The body of a hand-changed vacuum nozzle, 3,000 a year. Its shoulder is the datum; rearward is into the holder.

The holder's mouth is flat, with a 7 mm socket 11.5 mm deep. Three 3 mm balls, 120° apart, sit 5.3 mm behind the shoulder, centred 4.5 mm from the axis. Each is pressed inward with 3.8 N, or 3.2 N during blow-off. They must catch at any angle, resist turning, and draw the shoulder home against 2.3 N of air force.

A 2.99 mm plunger slides 3 mm along the axis, and its tip, 23.5 mm in front, should stray no more than 0.02 mm. A hardened 1.5 × 8 mm pin crosses it 1.8 mm in front. A 3.9 mm spring round the plunger starts 8 mm in front. A plastic collar with an 8 mm bore, 4.8 mm deep, is pressed on from 4.5 mm in front.

Hands push on the collar with up to 15 N. Flux and wiping are normal.

Long guidance keeps the tip true, so the 3 mm bore is reamed for 15.5 mm, right through the shank to the spring's seat. Stainless 303 turns well and needs no coating against flux and wiping.

The 6.98 mm shank has a ring groove, 5.9 mm at its root and 4.8 mm behind the shoulder. The balls sit 0.5 mm further back, on its rear flank, and so pull the nozzle in. Nine dimples in the groove resist turning. Nine is a multiple of three, so all the balls drop in together, every 40°. Their flanks lie at 21°: 3 × 3.2 × tan 21° = 3.7 N during blow-off, against 2.3 N. The shank's end tapers at the same angle to lift the balls on entry.

In front, the body is 10 mm across, with 1.48 mm holes that grip the pin. An 8.05 mm nose takes the collar, and a 4.4 mm pocket, 1.3 mm deep, centres the spring.

The part in CadQuery (millimetres):

```python
"""Nozzle base."""

from math import radians, sin, tan
import cadquery as cq

LEAD = 0.3  # lead-in chamfer
FINE_LEAD = 0.15  # the same on small pieces and fine edges
DRILL_POINT = 118
HOLDER_L = 22.8
BALL_D = 3
BALL_AT = 17.5
BALL_RADIUS = 4.5
BASE_D, BASE_L = 10, 4.5
SHANK_D, SHANK_L, SHANK_RAMP_L = 6.98, 7.5, 1.6
DIMPLES, DIMPLE_D, DIMPLE_LEAD, DIMPLE_TILT = 9, 2.85, 0.2, 10  # the drill leans rearward, which eases those flanks to the ramp's 21 degrees
GROOVE_D, GROOVE_AT, GROOVE_REAR_FLANK, GROOVE_FRONT_FLANK = 5.9, 4.8, 20, 35
NOSE_D, NOSE_L, GUIDE_D = 8.05, 4.8, 3  # a knurl, not modelled here, stands up from the nose and bites into the collar
PIN_AT = 1.8
PIN_TURN = -70
PIN_SINK_D = 1.8
PIN_HOLE_D = 1.48
COLLAR_HOLE_D = 4.4
SPRING_POCKET = 1.3
POINT_SLOPE = 1 / tan(radians(DRILL_POINT / 2))
RAMP_SLOPE, FLANK_SLOPE = tan(radians(90 - DRILL_POINT / 2 - DIMPLE_TILT)), tan(radians(GROOVE_REAR_FLANK))
SHANK_END_D = SHANK_D - 2 * SHANK_RAMP_L * RAMP_SLOPE
CREST_AT = (SHANK_L * RAMP_SLOPE + GROOVE_AT * FLANK_SLOPE + (SHANK_END_D - GROOVE_D) / 2) / (RAMP_SLOPE + FLANK_SLOPE)  # where the ramp meets the groove's rear flank
CREST_D = GROOVE_D + 2 * (CREST_AT - GROOVE_AT) * FLANK_SLOPE
GROOVE_LIP_AT = GROOVE_AT - (SHANK_D - GROOVE_D) / 2 / tan(radians(GROOVE_FRONT_FLANK))
DIMPLE_DEPTH = BALL_D / 2 / sin(radians(DRILL_POINT / 2)) + DIMPLE_LEAD * POINT_SLOPE  # from the seated ball's centre
DIMPLE_POINT = (
    cq.Location((0, 0, BALL_AT - HOLDER_L))
    * cq.Location((0, 0, 0), (0, 1, 0), 90 + DIMPLE_TILT)
    * cq.Location((-DIMPLE_LEAD, 0, -DIMPLE_DEPTH))
)


def half_section(*points):
    """The sketch of (radius, z) corners that a round piece is revolved from."""
    return cq.Workplane("XZ").polyline(points).close()


shank, base, nose, guide, end = SHANK_D / 2, BASE_D / 2, NOSE_D / 2, GUIDE_D / 2, BASE_L + NOSE_L
floor = end - SPRING_POCKET

# a drill's point
dimple = half_section(
    (0, 0), (DIMPLE_D / 2, DIMPLE_D / 2 * POINT_SLOPE), (DIMPLE_D / 2, DIMPLE_D), (0, DIMPLE_D)
).revolve(360, (0, 0, 0), (0, 1, 0))
dimples = (
    cq.Workplane("XY")
    .polarArray(BALL_RADIUS, -PIN_TURN, 360, DIMPLES)
    .eachpoint(dimple.val().moved(DIMPLE_POINT))
)

body = half_section(
    (guide, -SHANK_L), (SHANK_END_D / 2, -SHANK_L), (CREST_D / 2, -CREST_AT), (GROOVE_D / 2, -GROOVE_AT), (shank, -GROOVE_LIP_AT),
    (shank, 0), (base - FINE_LEAD, 0), (base, FINE_LEAD),
    (base, BASE_L), (nose, BASE_L), (nose, end - LEAD), (nose - LEAD, end), (COLLAR_HOLE_D / 2, end), (COLLAR_HOLE_D / 2, floor),
    (guide + FINE_LEAD, floor), (guide, floor - FINE_LEAD),
).revolve(360, (0, 0, 0), (0, 1, 0))
body = body.cut(dimples)
for plane, x in (("YZ", base), ("ZY", -base)):
    body = (
        body.copyWorkplane(cq.Workplane(plane, origin=(x, 0, PIN_AT)))
        .cskHole(PIN_HOLE_D, PIN_SINK_D, 90, depth=base)
    )

result = body
```
